A laboratory pipette draws liquid by lifting eight pistons on a common bar, one in each air chamber. Please design the piston.

- It must sweep at least 250 microlitres within 25 mm of stroke. At 10 microlitres the whole error may be 0.5. One full motor step moves the bar 0.01 mm.
- Datum: top of the chamber block, z = 0. The chamber's floor is at z = -42.
- Each chamber is closed by a fixed, greased O-ring between z = -1.6 and 0, sized to suit the piston. A 4 mm plate above holds it in.
- The aluminium bar's underside travels from z = 20 to 55. The lowest 10 mm are for blowing out and dropping tips.
- The piston must never leave its seal or touch the floor.
- Pistons are 9 mm apart and replaceable one by one.
- Load: 80 N of drive over eight, so 10 N each.
- 1,600 pieces a year.

Diameter is a trade between range and resolution. At 4 mm, each millimetre sweeps 12.6 microlitres: 25 mm gives 314, and a full step 0.13. A 3 mm piston would sweep only 177 in that stroke. At 6 mm a step would be 0.28, over half the permitted error.

The body is 61 mm long. With the bar at its lowest, the end stops 1 mm above the chamber's floor. At the highest, 2.9 mm of full diameter still lies below the seal's seat.

As the seal stands still, the rod is the running face, over the 35 mm of travel. It is turned from 303 stainless, then ground and polished so that it doesn't wear the ring. The end narrows to 3 mm over 1.5 mm, to enter the ring without cutting it.

An M3 end screws into the bar. Its 2.3 mm neck sees 10/4.15 = 2.4 MPa. A 1.5 mm cross hole for tightening lies 5 mm below the bar, and stays 10 mm above the plate even at the bottom of the travel.

CAD program (CadQuery, mm):

```python
"""Piston."""

import cadquery as cq

PISTON_D = 4
PISTON_L = 61
STUD_D, STUD_L = 3, 6  # threaded end: its size and its length along z
ROOT_D, RELIEF = 2.3, 1

# Profile with a threaded end from its shoulder at z = 0, with relief and chamfer
profile = [
    (0, -PISTON_L),
    ((PISTON_D - 1) / 2, -PISTON_L),
    (PISTON_D / 2, 1.5 - PISTON_L),
    (PISTON_D / 2, 0),
    (ROOT_D / 2, 0),
    (ROOT_D / 2, RELIEF),
    (STUD_D / 2, RELIEF),
    (STUD_D / 2, STUD_L - 0.5),
    ((STUD_D - 1) / 2, STUD_L),
    (0, STUD_L),
]
piston = cq.Workplane("XZ").polyline(profile).close().revolve(360, (0, 0, 0), (0, 1, 0))

# Takes the bar by which a round piece is tightened
tommy_hole = cq.Workplane("XZ", origin=(0, 0, -5)).circle(1.5 / 2).extrude(6, both=True)

result = piston.cut(tommy_hole)
```
